Users read a rotary table's angle against a fixed zero line, from above or from the side. Design the piece that bears it.

Datum: table axis x = y = 0, heights from the stage's base, mm. The table is 100 across; its lower edge turns at z 54.5, and degree lines rise from there, 0.87 apart. Zero is at y = 0 on the +x side.

The housing's side is at x 50. It has a notch there, open at the side and top: 27.4 wide, centred on y −6, back wall at x 43, corner radius 3.5, floor at z 44. In the back wall is an M3 thread, 6 deep, at y −3, z 48.5, for an M3x10 cap screw.

No load beyond handling and wiping. 300 a year, indoors.

The line has to come out from under the turning rim to be seen from above. The front face is therefore an arc that bulges 1.5 mm past the housing. At y = 0 it stands 1.2 mm outside the rim. The line starts 1 mm under the rim, runs out over the top and continues 3 mm down the front for readers at the side.

Height is 9.5 mm, which puts the top 1 mm below the table's edge: close enough to read without parallax trouble, and clear of it.

The piece is 27 mm wide, 0.2 mm free on each side, with 3.5 mm corners like the notch. The screw's head is sunk in a 5.8 mm pocket whose floor is at x 48. The tip then engages 5 mm of thread.

It is milled from 6061-T6, engraved, and hard anodised to stand wiping.

CAD program (CadQuery, mm):

```python
"""Index piece. x and y count from the platter's axis; the underside is z = 0."""

from math import sqrt
import cadquery as cq

WIDTH = 100
HEIGHT = 54
SIDE = WIDTH / 2
M3_CLEAR = 3.4
TICK_DEPTH = 0.15
INDEX_Y, INDEX_W, INDEX_H, INDEX_BULGE = -6, 27, 9.5, 1.5
INDEX_BACK = 43
INDEX_CORNER = 3.5
NOTCH_DEPTH = 10
INDEX_Z = HEIGHT - NOTCH_DEPTH
INDEX_SCREW_X, INDEX_SCREW_Y, INDEX_SCREW_Z, INDEX_HEAD_D = 48, -3, 48.5, 5.8
INDEX_R = (INDEX_W**2 / 4 + INDEX_BULGE**2) / (2 * INDEX_BULGE)
INDEX_FRONT = SIDE + INDEX_BULGE - INDEX_R + sqrt(INDEX_R**2 - INDEX_Y**2)  # at the index line, y = 0
INDEX_LINE = [(SIDE - 1, 0), (SIDE + INDEX_BULGE + 1, 0)]  # on its top, out from under the rim
INDEX_FRONT_LINE = [(0, INDEX_H + 1), (0, INDEX_H - 3)]  # and on down its front, below the scale


def engraving(path):
    """What a 90 degree point takes out of the plane z = 0 along a path."""
    wide = 2 * TICK_DEPTH
    a, b = [cq.Vector(x, y, -TICK_DEPTH) for x, y in path]
    return (
        cq.Workplane(cq.Plane(origin=a, xDir=(0, 0, 1), normal=b - a))
        .polyline([(0, 0), (wide, -wide), (wide, wide)])
        .close()
        .extrude((b - a).Length)
    )


near, far = INDEX_Y - INDEX_W / 2, INDEX_Y + INDEX_W / 2
front = cq.Plane.named("YZ", origin=(INDEX_FRONT, 0, 0))

index = (
    cq.Workplane("XY")
    .moveTo(SIDE, far)
    .lineTo(INDEX_BACK, far)
    .lineTo(INDEX_BACK, near)
    .lineTo(SIDE, near)
    .threePointArc((SIDE + INDEX_BULGE, INDEX_Y), (SIDE, far))
    .close()
    .extrude(INDEX_H)
    .edges("|Z")
    .edges("<X")
    .fillet(INDEX_CORNER)
    .cut(engraving(INDEX_LINE).translate((0, 0, INDEX_H)))
    .cut(cq.Workplane(obj=engraving(INDEX_FRONT_LINE).val().moved(front.location)))
)

result = (
    index.copyWorkplane(cq.Workplane("YZ", origin=(SIDE + INDEX_BULGE, 0, 0)))
    .pushPoints([(INDEX_SCREW_Y, INDEX_SCREW_Z - INDEX_Z)])
    .cboreHole(M3_CLEAR, INDEX_HEAD_D, SIDE + INDEX_BULGE - INDEX_SCREW_X)
)
```
